A small gearmotor drives a worm, and one part has to fix the motor to its bracket and keep the worm's forces out of the gearhead. 1,000 a year.

Measure from the motor's front face:

- Motor: 10 mm across, threaded nose M6 × 0.5, 2.8 mm long. Its 3 mm shaft fits loosely in the worm's end.
- Bracket: its face is at 0.8 mm, with an M9 × 0.5 thread 4.8 mm deep. Beyond that there is a 6.2 mm bore.
- Worm: hardened steel. A 4.56 mm journal runs from 3.1 to 7.3 mm, where a collar 5.4 mm across begins. It needs about 0.05 mm of end play on this side.

If the thumb is forced, the worm pushes toward the motor with 125 N. It turns at up to 1500 rpm in PTFE grease. All three axes must line up.

Thread for the motor, thread for the bracket and bearing for the worm share one axis, so I put them in one turned sleeve and cut them all in one chucking. Any misalignment between separate parts would load the motor's shaft.

A flange 10.6 mm across and 0.8 mm thick fills the gap between motor and bracket. Behind it the M9 thread reaches to 5 mm, after a relief for its run-out. A slim nose of 5.8 mm then passes the bracket's inner bore and ends at 7.25 mm, which gives the worm its play.

Inside, the M6 thread is 3.4 mm deep, enough for the motor's nose. The bearing bore is 4.6 mm, 0.04 over the journal, and 3 mm long. The end face takes the thrust: 125 N on 6.3 mm² is 20 MPa. Phosphor bronze suits that against hardened steel in grease.

The part in CadQuery (millimetres):

```python
"""Worm sleeve. z from the motor's face. It screws on the motor's nose and into the bracket, and is the worm's near bearing and thrust face."""

import cadquery as cq

NOSE_D = 6
NOSE_PITCH = 0.5
END_PLAY = 0.1
WORM_COLLAR = -4.6
SWING_FACE = -11.9
WORM_BEARINGS = (4.6, 2)
MOUNT_D = 9
MOUNT_FLANGE_D = 10.6
MOUNT_THREAD = 4.2
MOUNT_RECESS = 4.2
MOUNT_NOSE = 5.8
SWING_FLANGE_T = 0.8

MOUNT_L = WORM_COLLAR - END_PLAY / 2 - SWING_FACE


def turned(*profile):
    """A body of revolution about z through (radius, z)."""
    return cq.Workplane("XZ").polyline(profile).close().revolve(360, (0, 0), (0, 1))


r, nose, bore, end = MOUNT_D / 2, MOUNT_NOSE / 2, WORM_BEARINGS[0] / 2, SWING_FLANGE_T + MOUNT_THREAD

result = turned(
    (NOSE_D / 2, 0),
    (MOUNT_FLANGE_D / 2, 0),
    (MOUNT_FLANGE_D / 2, SWING_FLANGE_T),
    (r - 0.35, SWING_FLANGE_T),
    (r - 0.35, 2 * SWING_FLANGE_T),
    (r, 2 * SWING_FLANGE_T),
    (r, end - 0.3),
    (r - 0.3, end),
    (nose, end),
    (nose, MOUNT_L),
    (bore, MOUNT_L),
    (bore, MOUNT_RECESS),
    ((NOSE_D - NOSE_PITCH) / 2, MOUNT_RECESS),
    ((NOSE_D - NOSE_PITCH) / 2, MOUNT_RECESS - 0.8),
    (NOSE_D / 2, MOUNT_RECESS - 0.8),
)
```
